A small transmitter in a diver's handlebar must stay dry for life at 30 m, under 0.3 MPa, and this lid closes it for good. Its tub is flame-retardant polycarbonate, 49 × 74 mm outside with 5 mm corners and 2.4 mm walls. Inside the tub two ribs reach up to the lid; from the tub's centre they span x ±5 to ±23.5 and y 0 to 1.8. Two cable sockets stand on the circuit board below and pass through the lid at x ±14, y 26, with necks of 5 mm diameter that end 4.5 mm above it. Round each neck goes a rubber grommet, 8 mm outside and 4 mm long, made for a 7.5 mm hole. A lithium cell shares the tub. The run is 10,000 a year.

Nobody needs to open this box until its cell is worn out, and then the whole box is replaced, so I weld it: a welded rim has no gasket to age. As drawn, the handlebar's foam float is glued in over the box and bars its way out. The float must go in without glue: the closed handlebar holds it, and it lifts out when the box is due. The lid is injection moulded in the tub's own polycarbonate, so the two fuse. A ridge 0.8 mm wide and 0.5 mm high runs round the rim and melts under ultrasound, and a lip inside the wall centres the lid. The lip is interrupted where the tub's ribs stand.

The plate is 2.4 mm thick. Between rim and ribs it spans about 35 mm; taken as a plain strip, that gives 0.75 × 0.3 × 34.6²/2.4² = 47 MPa, against a yield of about 60 MPa. The other edges carry part of the load, so the true stress is lower, but it needs a pressure test.

Round each socket stands a boss 4 mm high with a 7.5 mm bore and a 5.4 mm hole in its floor. The grommet sits in it, and the sea presses it onto that floor.

A failing lithium cell gives off gas, and the ribs don't hold the lid against pressure from inside: it then spans the full 44.2 mm between the side walls and, as a plain strip, yields at 60 × 2.4²/(0.75 × 44.2²) = 0.24 MPa. Without a way out for the gas, the box could burst at the diver's hands. So an umbrella relief valve, 9 mm across, sits midway between the sockets at x 0, y 26. It opens outward at 0.03 MPa, and the sea presses it shut. The lid has a 2.5 mm hole for its stem and four 1.3 mm gas holes 2.9 mm from the stem's axis. The valve goes in before the lid is welded. The float's opening for the cables' plugs runs on over it, so the foam can't hold it shut.

The valve's stem is made for a 2.8 mm plate, so a pad 11 mm across thickens the lid there by 0.4 mm on the inside. The pad also makes up for the holes. The inner two take 2.6 of the 9 mm under the valve, 24 mm along the 34.6 mm strip; at 30 m that gives 3 × 0.3 × 24 × 10.6/2.8² × 9/6.4 = 41 MPa, where a 2.4 mm plate would have 56. The holes' edges carry more than this mean, so the pressure test must include the valve.

The part in OpenSCAD (millimetres):

```openscad
// Transmitter lid. Drawn as moulded, standing on its energy director; the
// ultrasonic weld melts this, and the lid sinks onto the tub's rim. x and y run
// from the tub's centre; the tub's rim lies at z 126.

$fn = 96;
eps = 0.01;

WALL = 2.4;  // moulded shells
DRAFT = 1.0;
SIDES = [1, -1];  // left, right
CAPSULE = [24.5, 37];
CAPSULE_R = 5;
CAPSULE_Z = [109, 126];
WELD_RIDGE = [0.8, 0.5];  // the lid's energy director: base, height
LID_Z = [CAPSULE_Z[1] + WELD_RIDGE[1], CAPSULE_Z[1] + WELD_RIDGE[1] + WALL];
LEAD_SEAL = [8, 5, 4];  // round each sensor socket's neck: outside, bore, length
REMOTE_BOARD_Y = 18;
SENSOR_PAD = [14, 8];
VALVE_D = 9;  // relief valve
VALVE_STEM = 2.5;
VALVE_HOLES = [2.9, 1.3];  // radius and size of its four holes
VALVE_GRIP = 2.8;  // the plate that its stem is made for

under_side = LID_Z[0];
top = LID_Z[1];
base = WELD_RIDGE[0];
high = WELD_RIDGE[1];
lip = WALL + 0.1;  // inset from the rim
tip = CAPSULE_Z[1] - 1.2;

// The rim's outline, moved inward and drawn down from the lid's under side; it
// narrows toward its end by the draft. over lengthens it upward and downward.
module prism(inset, length, draft = 0, over = [eps, 0]) {
    r = CAPSULE_R - inset;
    hull()
        for (x = SIDES, y = SIDES)
            translate([x * (CAPSULE[0] - CAPSULE_R), y * (CAPSULE[1] - CAPSULE_R), under_side - length - over[1]])
                cylinder(h = length + over[0] + over[1],
                         r1 = r - (length + over[1]) * tan(draft),
                         r2 = r + over[0] * tan(draft));
}

module at_sensors() {
    for (s = SIDES)
        translate([s * SENSOR_PAD[0], REMOTE_BOARD_Y + SENSOR_PAD[1], 0])
            children();
}

module at_valve() {
    translate([0, REMOTE_BOARD_Y + SENSOR_PAD[1], 0])
        children();
}

module plate() {
    translate([0, 0, under_side])
        linear_extrude(top - under_side)
            offset(r = CAPSULE_R)
                square([2 * (CAPSULE[0] - CAPSULE_R), 2 * (CAPSULE[1] - CAPSULE_R)], center = true);
}

module seal_boss() {
    r = (LEAD_SEAL[0] + 3.4) / 2;
    translate([0, 0, top - eps])
        cylinder(h = LEAD_SEAL[2] + eps, r1 = r + eps * tan(DRAFT), r2 = r - LEAD_SEAL[2] * tan(DRAFT));
}

module seal_bore() {
    r = (LEAD_SEAL[0] - 0.5) / 2;
    translate([0, 0, top])
        cylinder(h = LEAD_SEAL[2] + eps, r1 = r, r2 = r + (LEAD_SEAL[2] + eps) * tan(0.5));
    translate([0, 0, under_side - eps])
        cylinder(h = top - under_side + 2 * eps, r = LEAD_SEAL[1] / 2 + 0.2);
}

module valve_pad() {
    r = (VALVE_D + 2) / 2;
    depth = VALVE_GRIP - WALL;
    translate([0, 0, top - VALVE_GRIP])
        cylinder(h = depth + eps, r1 = r - depth * tan(DRAFT), r2 = r + eps * tan(DRAFT));
}

module valve_holes() {
    translate([0, 0, top - VALVE_GRIP - eps]) {
        cylinder(h = VALVE_GRIP + 2 * eps, d = VALVE_STEM);
        for (a = [45 : 90 : 315])
            rotate([0, 0, a])
                translate([VALVE_HOLES[0], 0, 0])
                    cylinder(h = VALVE_GRIP + 2 * eps, d = VALVE_HOLES[1]);
    }
}

module weld_ridge() {
    difference() {
        prism((WALL - base) / 2, high, 30);
        prism((WALL + base) / 2, high, -30, over = [2 * eps, eps]);
    }
}

module locating_lip() {
    length = under_side - tip;
    difference() {
        prism(lip, length, 5);
        prism(lip + 1.4, length, over = [2 * eps, eps]);
        translate([-30, -0.3, tip - eps])
            cube([60, 2.4, length + 3 * eps]);
    }
}

difference() {
    union() {
        plate();
        at_sensors() seal_boss();
        at_valve() valve_pad();
        weld_ridge();
        locating_lip();
    }
    at_sensors() seal_bore();  // the water presses each socket's seal onto the floor of its boss
    at_valve() valve_holes();  // gas from the cell lifts the valve, the sea presses it shut
}
```
